Friction in the two focus knobs of a microscope keeps the head from sinking. Each knob has a hub that makes this friction and carries the hand grip. Distances run outward along the shaft from the friction washer's outer face.
- Shaft: 7.938 mm across, ending at 37 mm. A cross pin, 2.5 x 12 mm, at 4 mm drives the hub, which must stay free to slide.
- Friction washer: acetal, 15.4 mm inside, 34 mm outside. A bush flange, 15 mm across, ends level with it.
- Disc springs push the hub inward with 50 N through a 12 mm washer at 38 mm.
- Drag wanted: 0.16 N m per hub at a friction of 0.2.
- Grip: a cap, 63 mm outside, with a mouth of 57 mm that narrows to 56 mm over 3 mm; it seats at 33 mm.
- Hand torque: up to 0.8 N m.
- 5,000 a year, two per instrument.

The drag fixes the size of the rubbing ring: 160 N mm / (0.2 x 50 N) = 16 mm radius. So the hub has a tubular neck that ends in a ring from 30.2 to 33.4 mm across, with a mean radius of 15.9 mm. Its 160 mm2 press on the acetal with 50 / 160 = 0.31 MPa.

The central boss stops 0.6 mm short of the washer's face. Only the neck rubs, and the washer can wear by that much before the boss meets the bush. At the other end the boss stands 1 mm past the shaft, so the springs press on the hub. A slot 2.8 mm wide and 6 mm deep straddles the cross pin and lets the hub slide.

Die-cast zinc fills the neck, 1.6 mm thick at its end, and gives slot and rim to size; only the 7.96 mm bore is reamed. A web 2.2 to 2.9 mm thick joins boss, neck and the 63 mm rim. A tapered ring on the rim centres the cap with 0.2 mm left for glue.

The part in FreeCAD (millimetres):

```python
"""Focus hub. z runs outward along the shaft from its middle; the friction washer's outer face is at z = 48."""

import math

import FreeCAD as App
import Part
from FreeCAD import Vector

FOCUS_KNOB = dict(neck=34, start=48, boss=48.6, rim=81, d=63, bore=7.96)
HUB_TOP = 5


def rect(x0, x1, y0, y1, z):
    return Part.makePolygon([Vector(x0, y0, z), Vector(x1, y0, z), Vector(x1, y1, z), Vector(x0, y1, z), Vector(x0, y0, z)])


def turned(outline):
    """A closed outline of (diameter, z), revolved about the z axis."""
    points = [Vector(d / 2, 0, z) for d, z in outline]
    face = Part.Face(Part.makePolygon([*points, points[0]]))
    return face.revolve(Vector(0, 0, 0), Vector(0, 0, 1), 360)


def hub_form(knob):
    neck, start, boss, rim, d, bore = (knob[k] for k in ("neck", "start", "boss", "rim", "d", "bore"))
    return turned([(14, boss), (15, rim - 5), (neck - 4.6, rim - 5), (neck - 3.8, start), (neck - 0.6, start),
                   (neck + 0.4, rim - 5), (d - 5, rim - 3.5), (d - 0.2, rim - 1.5), (d, rim),
                   (d - 6.4, rim), (d - 7.4, rim + 3), (d - 10, rim + 3), (d - 11, rim - 1.5),
                   (15, rim - 2.8), (14, rim + HUB_TOP), (bore, rim + HUB_TOP), (bore, boss)])


def cross_slot(z, height, taper):
    inset = height * math.tan(math.radians(taper))
    return Part.makeLoft([rect(-1.4, 1.4, -9, 9, z),
                          rect(-1.4 + inset, 1.4 - inset, -9 + inset, 9 - inset, z + height)], True, True)


hub = hub_form(FOCUS_KNOB)
hub = hub.cut(cross_slot(FOCUS_KNOB["boss"], 6, 1))  # it slides on the shaft's cross pin

result = hub
Part.show(result)
```
